Glue at 180 °C and up to 100 bar must pass from a pump head down through the tank to a manifold beneath its floor. Take the head's underside as datum. Its port there is M14 × 1.5 behind a recess 14.5 mm across and 3 mm deep for an 11 × 2 O-ring, and 10 mm of neck may enter. The aluminium floor lies between 146 and 166 mm below, with a 14 mm reamed hole that has a lead-in on top; the manifold closes the hole from below. The head is lowered on to the tank with this piece already in it. On its way it passes a 20 mm hole in the tank's top plate. The shop needs 200 a year.

The top can be screwed, but the bottom must join blind as the head comes down. So the lower end is a plain spigot, 13.9 mm across, with an O-ring groove that slides into the floor's hole. It also takes up length errors and the 0.16 mm by which steel and aluminium grow apart over 160 K.

The pipe reaches 164 mm down, 2 mm short of the floor's underside, so it never touches the manifold. A 1 mm chamfer helps it find the hole.

I turn it from thick 304 tube, which stands in glue without rusting. The body is 18 mm across with an 8 mm bore. At the lower groove only 1.5 mm of wall is left: as a thick-walled tube of 4 mm inner and 5.5 mm outer radius it sees 10 × (5.5² + 4²) / (5.5² − 4²) = 32 MPa at 100 bar, about a quarter of what 304 yields at when hot.

Two flats, 16 mm across, sit 20 mm below the head for the spanner.

The model, in OpenSCAD:

```openscad
// Transfer pipe. z = 0 is its lower end and z points up; the head's underside is at z = PIPE_L.

$fn = 96;
eps = 0.01;

SIDES = [-1, 1];

RING_GROOVE = 3;
FLATS_L = 14;
FLATS_DROP = 20;
PIPE_L = 164;
PIPE_BORE = 8;
PIPE_SPANNER = [16, PIPE_L - FLATS_DROP - FLATS_L, PIPE_L - FLATS_DROP];  // across the flats, from, to
PIPE_LEAD = 1;  // chamfer of the first and the last step

// One diameter of the turned piece, up to a height: [d, to]
PIPE = [
    [13.9, 5],
    [11, 7.65],
    [13.9, 24],
    [18, PIPE_L],
    [11.3, PIPE_L + RING_GROOVE],
    [14, PIPE_L + 10]
];


module spanner_flats(across, z0, z1) {
    for (s = SIDES)
        translate([s * across * 3 / 4, 0, (z0 + z1) / 2])
            cube([across / 2, 2 * across, z1 - z0], center = true);
}


// A stepped round along z from 0, chamfered at both ends.
module turn(steps, lead) {
    last = len(steps) - 1;
    top = steps[last][1];
    rotate_extrude()
        polygon([
            [0, 0],
            [steps[0][0] / 2 - lead, 0],
            for (k = [0 : last])
                each [
                    [steps[k][0] / 2, k == 0 ? lead : steps[k - 1][1]],
                    [steps[k][0] / 2, k == last ? top - lead : steps[k][1]]
                ],
            [steps[last][0] / 2 - lead, top],
            [0, top]
        ]);
}


difference() {
    turn(PIPE, PIPE_LEAD);
    spanner_flats(PIPE_SPANNER[0], PIPE_SPANNER[1], PIPE_SPANNER[2]);
    translate([0, 0, -eps])
        cylinder(d = PIPE_BORE, h = PIPE[len(PIPE) - 1][1] + 2 * eps);
}
```
